This part is the skeleton of an artificial thumb and holds its drive. From the root pivot, x points to the gripping side, z to the tip and y across. It straddles tongues 5 mm wide at the root (0, 0) and at the tip's pivot (x 11, z 65.5). The drive is 13 mm thick and rocks about 5° on 3 mm trunnions at x 7.2, z 14.6. It reaches 44 mm toward the tip and pulls rootward with 400 N. All pivots run in bushes 4 mm across with 4.6 × 0.4 mm collars. A latch 3.92 mm thick slides 1.1 mm along x at y 0.5, z 65.5, with a spring behind it and a 2 mm cross pin that the other hand pushes. The motor's lead, 1.4 mm thick, passes to the root. A pinch puts 34 N on the thumb at z 98. The cover is 16.7 mm wide inside, and is held by an M1.6 screw that threads into the frame's side from −y, at x 6.2, z 48.6. 200 a year.

The drive fills the thumb, so the frame goes round it: two side plates, 16.4 mm over all, with a window 13.4 mm wide and 48 mm long between them. That leaves plates only 1.5 mm thick, so they get their strength from their depth along x, the way the pinch bends them. At z 32 they are 8.4 mm deep, and 34 N × 66 mm gives about 64 MPa.

One block of 7075-T6 is milled to this shape. Separate plates would need screws in walls too thin for them, and all the pivots are bored together.

A bridge joins the plates at the root, behind the drive's rod, and carries a slotted eye for the root's tongue. At the far end a block 9.6 mm wide holds the tip's pivot and a 4 mm bore for the latch. A slot through the block's side guides the cross pin, and its ends stop the latch. A pocket behind the motor and a 1.5 mm groove in the bridge take the lead.

CAD program (build123d, mm):

```python
"""Thumb frame."""

import math
from build123d import *

GAP = 5.2
CHEEKS = 9.6
BUSH_SEAT = 4
BUSH_COLLAR = (4.6, 0.4)
LEAD_W = 1.5
TRUNNION_AT = (7.2, 14.6)
THUMB_HALF, WINDOW_HALF, WINDOW_Z, BRIDGE_X, ROOT_R = 8.2, 6.7, (11.6, 59.7), 2, 3.6
LEAD_POCKET, LEAD_SLOT = ((-WINDOW_HALF, 2.1, 55, 61.3, 2.1), 6.3), (((-5.3, 12.4), (-6.7, 5.8)), -0.9)  # the lead's room behind the motor, and its groove in the bridge: y and z, and floor
TIP_AT = (11, 65.5)
BLOCK_X = (-2.8, 5.9)
BLOCK_TOP = 68.6
LATCH_BORE = 4
LATCH_Y = 0.5
LATCH_FLOOR = -2.2
LATCH_TRAVEL = 1.1
RELEASE = (2, 12, 5)
COVER_SCREW = (6.2, 48.6)


def polar(radius, angle, centre=(0, 0)):
    return centre[0] + radius * math.cos(math.radians(angle)), centre[1] + radius * math.sin(math.radians(angle))


def belt(*circles):
    """The outline round circles (x, y, r), taken anticlockwise; a negative r is a hollow, 0 a sharp corner."""
    lines = []
    for (x0, y0, r0), (x1, y1, r1) in zip(circles, circles[1:] + circles[:1]):
        out = math.degrees(math.atan2(y1 - y0, x1 - x0) - math.acos((r0 - r1) / math.hypot(x1 - x0, y1 - y0)))
        lines.append((Vector(polar(r0, out, (x0, y0))), Vector(polar(r1, out, (x1, y1)))))
    edges = []
    for (a, b), (c, _) in zip(lines, lines[1:] + lines[:1]):
        edges.append(Edge.make_line(a, b))
        if (c - b).length > 1e-6:
            edges.append(Edge.make_tangent_arc(b, b - a, c))
    return Face(Wire(edges))


def outline(*corners):
    """A polygon of corners (x, y) or (x, y, radius), taken anticlockwise."""
    points, circles = [Vector(c[0], c[1]) for c in corners], []
    for k, corner in enumerate(corners):
        back, on = (points[k - 1] - points[k]).normalized(), (points[(k + 1) % len(points)] - points[k]).normalized()
        r = corner[2] if len(corner) > 2 else 0
        centre = points[k] + (back + on).normalized() * (r / math.sin(math.radians(back.get_angle(on)) / 2)) if r else points[k]
        circles.append((centre.X, centre.Y, math.copysign(r, on.cross(back).Z)))
    return belt(*circles)


def panel(x0, x1, y0, y1, r=0):
    return outline((x0, y0, r), (x1, y0, r), (x1, y1, r), (x0, y1, r))


def disc(at, d):
    return Face(Wire.make_circle(d / 2)).moved(Location((at[0], at[1], 0)))


def groove(width, *edges):
    """The outline of a groove with round ends, along a run of lines and arcs."""
    return Face(Wire(edges).offset_2d(width / 2))


def along_x(sketch, start, end=None):
    """A sketch in y and z, extruded from start to end, or start wide about the middle."""
    start, end = (-start / 2, start / 2) if end is None else (start, end)
    return Solid.extrude(Plane.YZ.offset(start) * sketch, (end - start, 0, 0))


def along_y(sketch, start, end=None):
    """The same for a sketch in x and z."""
    start, end = (-start / 2, start / 2) if end is None else (start, end)
    return Solid.extrude(Plane.XZ.offset(-start) * sketch, (0, end - start, 0))


COLLAR_SEAT, COLLAR_FLOOR = BUSH_COLLAR[0] + 0.2, CHEEKS / 2 - BUSH_COLLAR[1]
COLLAR_SPANS = [(-CHEEKS / 2, -COLLAR_FLOOR), (COLLAR_FLOOR, CHEEKS / 2)]
PLATES_Z, PLATES_CORNER = (6.8, 65.3), [(9.2, 61.5), (7, 65.3)]


def thumb_frame_outlines():
    """Side plates, root and end block, in x and z."""
    x0, (z0, z1) = BLOCK_X[0], PLATES_Z
    return (outline((-1.5, z0, 1), (2.5, z0, 2), (10.5, 10.8, 2), (10.5, 20, 10), (9.2, 32, 10), *PLATES_CORNER, (0.8, z1, 0), (0.8, 22, 10), (-1.5, 14, 5)),
            belt((0, 0, ROOT_R), (4.4, z0 + 2, 0), (-1.5, z0 + 1, 0)),
            belt((x0 + 1, WINDOW_Z[1] + 1, 1), (5, WINDOW_Z[1], 0), (9.2, WINDOW_Z[1] - 0.5, 0), (TIP_AT[0] - 0.3, TIP_AT[1], BLOCK_TOP - TIP_AT[1]), (x0 + 0.8, BLOCK_TOP - 0.8, 0.8)))


def thumb_frame_pockets():
    """Outline in y and z, and floor: over the bridge, the tip's slot, the drive's window, the root's slot."""
    return [(panel(-WINDOW_HALF, WINDOW_HALF, ROOT_R - 1.5, WINDOW_Z[0] + 4.5, 2.1), BRIDGE_X), (panel(-GAP / 2, GAP / 2, WINDOW_Z[1] - 3, BLOCK_TOP + 2.5, 2.1), BLOCK_X[1]),
            (panel(-WINDOW_HALF, WINDOW_HALF, *WINDOW_Z, 2.1), BLOCK_X[0] - 0.3), (panel(-GAP / 2, GAP / 2, -ROOT_R - 2.5, ROOT_R + 1.4, 2.1), -ROOT_R - 0.3)]


LATCH_X = LATCH_FLOOR + LATCH_TRAVEL
RELEASE_X = LATCH_X + RELEASE[2]


def release_slot(grow=0.0):
    """The release pin's way, in x and z; its ends are the latch's stops."""
    r, z = RELEASE[0] / 2 + grow, TIP_AT[1]
    return panel(RELEASE_X - LATCH_TRAVEL - r, RELEASE_X + r, z - r - 0.1, z + r + 0.1, r + 0.03)


plates, root, block = thumb_frame_outlines()
with BuildPart() as frame:
    add([along_y(plates, 2 * THUMB_HALF), along_y(root, CHEEKS), along_y(block, CHEEKS)])
    for pocket, floor in thumb_frame_pockets():
        add(along_x(pocket, floor, 20), mode=Mode.SUBTRACT)
    add([along_y(disc(at, BUSH_SEAT), 20) for at in ((0, 0), TIP_AT, TRUNNION_AT)], mode=Mode.SUBTRACT)
    add([along_y(disc(at, COLLAR_SEAT), *span) for at in ((0, 0), TIP_AT) for span in COLLAR_SPANS], mode=Mode.SUBTRACT)
    add([along_y(disc(TRUNNION_AT, COLLAR_SEAT), side * (THUMB_HALF - BUSH_COLLAR[1]), side * THUMB_HALF) for side in (-1, 1)], mode=Mode.SUBTRACT)
    add([along_y(disc(COVER_SCREW, 1.6), -10, 0), along_x(disc((LATCH_Y, TIP_AT[1]), LATCH_BORE), LATCH_FLOOR, BLOCK_X[1])], mode=Mode.SUBTRACT)
    add(along_y(release_slot(), LATCH_Y, THUMB_HALF), mode=Mode.SUBTRACT)
    add(along_x(panel(*LEAD_POCKET[0]), BLOCK_X[0], LEAD_POCKET[1]), mode=Mode.SUBTRACT)
    add(along_x(groove(LEAD_W, Edge.make_line(*LEAD_SLOT[0])), BLOCK_X[0], LEAD_SLOT[1]), mode=Mode.SUBTRACT)

result = frame.part
```
